Two cable bundles, 15 and 16 mm thick, rise through the middle of a robot's turning base. We need a fixed guard between them and the greased gears around them. Datum: the downward-facing mounting face of the base, heights upward.

- Base: 50 mm H7 bore from 0 to 17 mm; three M5 threads on a 70 mm circle; an O-ring of 50 mm bore and 2 mm cord in a recess 1.5 mm deep in the mounting face.
- A gear with a 54 mm bore spins round the guard at up to 1,300 rpm.
- A lip seal for a 50 mm shaft sits at 113.5 to 118.5 mm and turns with the robot at up to 40 rpm, through ±165°.
- Below the face, bolt heads leave a 100 mm circle free.

The guard goes in from below, through the seal. The bundles twist inside it and bend away sharply at the bottom. Make 800 a year.

The seal and the spinning gear set the outside, and the cables want all the room inside. A steel tube does both: 49.96 mm outside clears the 54 mm gear bore by 2 mm all round, and a 44 mm bore takes the bundles, which need 31 mm side by side. The wall is 3 mm.

I turn it from hollow C45 bar. The seal track and the flange face are cut in one chucking, so the track runs square to the face that locates it. Turning alone leaves a fine spiral on the track, which can carry grease past the lip. So I leave the track 0.2 mm oversize from 112 to 118 mm, then have it plunge-ground to 49.96 mm and Ra 0.2 to 0.8 µm, true to the same face. The model shows the ground size.

The flange is 84 mm across and 5 mm thick, with three 5.5 mm holes. It covers the O-ring and stays inside the bolt heads. The track runs straight to 118 mm; above the lip the outside tapers to 48 mm at 121 mm, so the end opens the seal instead of cutting it. The lower mouth flares from 44 to 52.5 mm, where the cables bend out. A plain 45° cone would have a sharp edge at each end, and the twisting bundles would chafe on them, so both edges are rounded to 3 mm.

The part in FreeCAD (millimetres):

```python
"""Cable pipe."""

import math
import FreeCAD as App
import Part
from FreeCAD import Vector

X, Y, Z = Vector(1, 0, 0), Vector(0, 1, 0), Vector(0, 0, 1)


def polar(r, angle, about=(0, 0)):
    return about[0] + r * math.cos(math.radians(angle)), about[1] + r * math.sin(math.radians(angle))


def even(count, start=0):
    return [start + 360 * k / count for k in range(count)]


def circle(d, angles, about=(0, 0)):
    return [polar(d / 2, a, about) for a in angles]


PIPE_BOLTS = circle(70, even(3, 0))
J1_PIPE = [(25, -5, 3), (41.5, -5), (42, -4.5), (42, 0), (24.98, 0), (24.98, 118), (24, 121), (22.8, 121), (22, 120), (22, -2, 3)]  # the seal's track, from 112 to 118, is plunge-ground to this size


def revolved(profile):
    """A profile of corners (radius, height[, fillet]) turned about the Z axis."""
    points = [Vector(p[0], 0, p[1]) for p in profile]
    fillets = [p[2] if len(p) > 2 else 0 for p in profile]
    bends = []
    for before, p, after, r in zip(points[-1:] + points[:-1], points, points[1:] + points[:1], fillets):
        a, b = (p - before).normalize(), (after - p).normalize()
        half = a.getAngle(b) / 2
        t = r * math.tan(half)
        middle = p + (b - a).normalize() * (r / math.cos(half) - r)
        bends.append((p - a * t, middle, p + b * t, r))
    edges = []
    for (start, middle, end, r), following in zip(bends, bends[1:] + bends[:1]):
        if r:
            edges.append(Part.Arc(start, middle, end).toShape())
        edges.append(Part.LineSegment(end, following[0]).toShape())
    return Part.Face(Part.Wire(edges)).revolve(Vector(0, 0, 0), Z, 360)


pipe = revolved(J1_PIPE)

# flange holes
PIPE_HOLES = [Part.makeCylinder(5.5 / 2, 7, Vector(x, y, -6)) for x, y in PIPE_BOLTS]

result = pipe.cut(PIPE_HOLES)
Part.show(result)
```
